Two small wheels set how far the rubber blades of a floor squeegee bend on the floor. This part carries one wheel and is clamped at the height that the fitter chooses.

- Wheel: 50 mm diameter and 20 mm wide, beside the part on a shoulder screw with an M8 thread 13 mm long, secured by a 4 mm nut behind.
- Clamping: a fixed 8 mm lug with an upright slot, 6.6 wide and 42.6 long, its middle 48 mm above the wheel's axis at the nominal setting. M6 × 16 screws with 1.6 mm washers come through it. The lug's lower end is 18 mm above the same axis, clear of the nut at every setting.
- Adjustment: 8 mm up and down.
- Load: 200 N upward on the wheel and 100 N sideways at the floor.
- Keep within 25 mm fore and aft of the wheel's axis.
- Always wet, with detergent. 400 a year.

It works in dirty water and is moved by hand, so a coating would scrape off; bare 304 stainless needs none. The shape is a flat strip with round ends, 26 × 84 mm, laser cut and tapped.

Tapped holes save loose nuts in a place that is hard to reach. The thickness is 8 mm: the M8 screw gets one diameter of thread, and 13 mm of thread still leaves room for the 4 mm nut. The M6 screws reach 16 − 8 − 1.6 = 6.4 mm into it.

The two clamp screws sit 38 and 58 mm above the wheel. Two, rather than one, stop the strip from turning, and 20 mm apart they leave 8 mm of slot at either end. At the lower screw the sideways 100 N has a lever of 63 mm and the upward 200 N one of 14 mm: 6.3 + 2.8 = 9.1 N m on (26 − 6) × 8²/6 = 213 mm³, or 43 MPa.

The part in FreeCAD (millimetres):

```python
"""Wheel slide. Carries a guide wheel; two screws clamp it to the lug at the height that gives the blade its bite.
Drawn lying flat: the wheel's axis is z, through the origin, and y points up in use."""

import FreeCAD as App
import Part
from FreeCAD import Vector

GUIDE_LUG_T = 8
SLIDE_SCREWS = (38, 58)
UP = Vector(0, 0, 1)


def oblong(width, height, u=0, v=0):
    """An upright face with full round ends, centred on (u, v)."""
    r = width / 2
    low, high = v - height / 2 + r, v + height / 2 - r
    edges = [
        Part.LineSegment(Vector(u + r, low, 0), Vector(u + r, high, 0)).toShape(),
        Part.Arc(Vector(u + r, high, 0), Vector(u, high + r, 0), Vector(u - r, high, 0)).toShape(),
        Part.LineSegment(Vector(u - r, high, 0), Vector(u - r, low, 0)).toShape(),
        Part.Arc(Vector(u - r, low, 0), Vector(u, low - r, 0), Vector(u + r, low, 0)).toShape(),
    ]
    return Part.Face(Part.Wire(edges))


face = oblong(26, SLIDE_SCREWS[1] + 26, 0, SLIDE_SCREWS[1] / 2)
thickness = GUIDE_LUG_T
holes = [(8, [(0, 0)]), (6, [(0, v) for v in SLIDE_SCREWS])]

p = face.extrude(UP * thickness)
for d, places in holes:
    for x, y in places:
        p = p.cut(Part.makeCylinder(d / 2, thickness + 2, Vector(x, y, -1), UP))

result = p
Part.show(result)
```
